Both sides of a robot's shoulder need a removable cover over a belt drive or a cable harness, 1,000 a year in all, for dry halls where people brush past and where the 200 V wiring behind must not feed a fire. The flat rim to be covered is two round lobes of about 76 and 75 mm radius, 140 mm apart, joined by hollow waists of 125 mm radius, and the other side is its mirror image; from the upper lobe's centre, M4 threads 8 mm deep lie 68 mm to either side, 1 mm above it and 141 mm below it. Turning hubs up to 38 mm in diameter, on the centre line at 0 and 146 mm below, stand 18 mm above the rim, and nothing may reach more than 39 mm above it.

One moulding can serve both sides if it is symmetric about its long axis, and the rim and screws allow that. At 1,000 a year a simple two-part mould is worth having. Flame-retardant ABS suits the wiring behind.

The skin is 2.5 mm thick and the cover 23 mm high. That leaves 20.5 mm inside, 2.5 mm above the turning hubs. The sides have 3° of draft, and the outer edge is rounded to 15 mm for people who brush past.

Each M4 head sits in a well open to the side, on a floor 3.5 mm above the rim. The screw then clamps a short, stiff foot and not the hollow skin. An M4×10 has 6.5 mm in the thread. The wells are walled off from the inside with 1.6 mm, thinner than the skin to limit sink marks, and the inner corners are rounded to 1.25 mm.

CAD program (build123d, mm):

```python
"""Arm 1 cover."""

import functools
import math
from build123d import *

FRONT, REAR, LEFT, RIGHT, UP, DOWN = (Vector(v) for v in ((1, 0, 0), (-1, 0, 0), (0, 1, 0), (0, -1, 0), (0, 0, 1), (0, 0, -1)))
COVER_WALL, COVER_DRAFT, COVER_SEAT = 2.5, 3, 3.5
COVER_ROOT = COVER_WALL / 2  # the radius in the inside corners of a cover
LEAD_IN = 0.5
PITCH = {3: 0.5, 4: 0.7, 5: 0.8, 6: 1, 8: 1.25, 10: 1.5, 12: 1.75}
CLEAR = {3: 3.4, 4: 4.5, 5: 5.5, 6: 6.6, 8: 9, 10: 11}
COUNTERSINK = 2.24  # times the thread, for ISO 10642
PEANUT = (76, 75, 140, 125, 125)
SHOULDER_COVER = 23
PEANUT_SCREWS = [(u, v, 0 if u > 0 else 180) for u in (-68, 68) for v in (1, -141)]  # across, along, and the way in which the well opens


def peg(at, way, d, length, taper=2):
    """A round boss that narrows along its way."""
    return Solid.make_cone(d / 2, d / 2 - length * math.tan(math.radians(taper)), length, Plane(at, z_dir=way))


def turned(profile, at=(0, 0, 0), way=UP):
    """A body of revolution from (radius, height) corners."""
    with BuildPart() as body:
        with BuildSketch(Plane.XZ):
            add(outline(profile))
        revolve(axis=Axis.Z)
    return Plane(at, z_dir=way) * body.part


def outline(corners, radius=0):
    """A polygon with rounded corners."""
    area = sum(a[0] * b[1] - a[1] * b[0] for a, b in zip(corners, [*corners[1:], corners[0]]))
    face = Face(Wire.make_polygon(corners if area > 0 else corners[::-1]))
    return face.fillet_2d(radius, face.vertices()) if radius else face


def stadium(between, wide):
    with BuildSketch() as slot:
        SlotCenterToCenter(between, wide)
    return slot.face()


def prism(plane, face, start, end, taper=0):
    with BuildPart() as body:
        extrude(plane.offset(start) * face, amount=end - start, taper=taper)
    return body.part


def lobes(sizes, grow=0):
    """Two round lobes, one at the origin and one below it, joined by hollow waists."""
    top, low, length, *waists = sizes
    upper, lower, edges, ends = Vector(0, 0), Vector(0, -length), [], []
    for way, waist in zip((1, -1), waists):
        down = ((top + waist) ** 2 - (low + waist) ** 2 + length ** 2) / (2 * length)
        centre = Vector(way * math.sqrt((top + waist) ** 2 - down ** 2), -down)
        a, b = (centre + (c - centre).normalized() * (waist - grow) for c in (upper, lower))
        edges.append(Edge.make_three_point_arc(b, centre + ((a + b) / 2 - centre).normalized() * (waist - grow), a))
        ends.append((a, b))
    edges.insert(1, Edge.make_three_point_arc(ends[0][0], (0, top + grow), ends[1][0]))
    edges.append(Edge.make_three_point_arc(ends[1][1], (0, -length - low - grow), ends[0][1]))
    face = Face(Wire(edges))
    return face if face.normal_at().Z > 0 else -face


def keyhole(radius, corners):
    """A circle about the origin, drawn out along its tangents to corners that are listed anticlockwise."""
    ends = []
    for corner, way in ((Vector(corners[-1]), 1), (Vector(corners[0]), -1)):
        ends.append(corner.normalized().rotate(Axis.Z, way * math.degrees(math.acos(radius / corner.length))) * radius)
    back = -(Vector(corners[0]) + Vector(corners[-1])).normalized() * radius
    return Face(Wire([*Wire.make_polygon([ends[1], *corners, ends[0]], close=False).edges(), Edge.make_three_point_arc(ends[0], back, ends[1])]))


def cut_bodies(cut):
    """What a cut takes away."""
    r, deep = cut.size / 2, cut.depth
    if cut.kind in ("face", "pocket"):  # size: the cutter, which rounds the corners
        plane = Plane(cut.spots[0], z_dir=cut.way)
        return [prism(plane, outline([tuple(plane.to_local_coords(p))[:2] for p in cut.spots], r), 0, deep)]
    if cut.kind == "slot":
        a, b = map(Vector, cut.spots)
        return [prism(Plane((a + b) / 2, b - a, cut.way), stadium((b - a).length, cut.size), 0, deep)]
    if cut.kind == "countersink":  # size: the screw
        hole, head = CLEAR[cut.size] / 2, COUNTERSINK * r
        profile = [(0, 2), (head, 2), (head, 0), (hole, hole - head), (hole, -deep), (0, -deep)]
    elif cut.kind == "tap":
        core, end = round(cut.size - PITCH[cut.size] + 0.01, 1) / 2, deep + 2 * PITCH[cut.size]
        profile = [(0, 2), (r, 2), (r, -deep), (core, -deep), (core, -end), (0, -end - 0.36 * core)]
    else:
        profile = {"drill": [(0, 2), (r, 2), (r, -deep), (0, -deep - 0.36 * r)],
                   "ream": [(0, 2), (r, 2), (r, -deep), (r - 0.1, -deep), (r - 0.1, -deep - 0.5), (0, -deep - 0.5 - 0.36 * (r - 0.1))],
                   **dict.fromkeys(("recess", "line bore", "inner face"), [(0, 0), (r, 0), (r, deep), (0, deep)]),
                   "back face": [(0, 0), (r, 0), (r, -deep), (0, -deep)],
                   "seat": [(0, 0), (r, 0), (r, deep - LEAD_IN), (r + LEAD_IN + 0.1, deep + 0.1), (0, deep + 0.1)]}[cut.kind]
    body = turned(profile)
    return [Plane(p, z_dir=cut.way) * body for p in cut.spots]


def machined(blank, cuts, cores=()):
    with BuildPart() as piece:
        add(blank)
        for core in cores:
            add(core, mode=Mode.SUBTRACT)
        for cut in cuts:
            add(cut_bodies(cut), mode=Mode.SUBTRACT)
    return piece.part


def off_the_rim(edges):
    return [edge for edge in edges if (edge @ 0.5).Z > 0.01]


def blended(room, boss):
    """The room less a boss that is rounded into the cover's skin."""
    rest = room - boss
    return rest.fillet(COVER_ROOT, off_the_rim(new_edges(room, boss, combined=rest)))


def round_floored(pit, radius):
    return pit.fillet(radius, pit.faces().sort_by(Axis.Z)[0].edges())


def with_wells(outside, room, screws, thread, wall=1.5, moulded=True):
    """Sinks a well for each screw head into the outside, open toward the rim, and walls it off from the room. In a moulding its floor is rounded up to the head."""
    for x, y, way in screws:
        plane = Plane((x, y, 0), x_dir=FRONT.rotate(Axis.Z, way), z_dir=UP)
        well, boss = (keyhole(r, [(18, -r - 1), (18, r + 1)]) for r in (thread + 0.4, thread + 0.4 + wall))
        well, boss = prism(plane, well, COVER_SEAT, 40, -1.5), prism(plane, boss, -1, 40, -1.5)
        outside -= [round_floored(well, thread / 5) if moulded else well, peg((x, y, -1), UP, CLEAR[thread], COVER_SEAT + 2, -1)]
        room = blended(room, boss) if moulded else room - boss
    return outside, room


def pillow(sizes, high, edge, wall):
    body = prism(Plane.XY, lobes(sizes, -wall), 0, high - wall, COVER_DRAFT)
    return body.fillet(edge - wall, body.faces().sort_by(Axis.Z)[-1].edges())


@functools.cache
def arm_1_cover_forms():
    return with_wells(*(pillow(PEANUT, SHOULDER_COVER, 15, wall) for wall in (0, COVER_WALL)), PEANUT_SCREWS, 4)


forms = arm_1_cover_forms()
cuts = ()
windows = ()

outside, room = forms

result = machined(outside, cuts, [room, *windows])
```
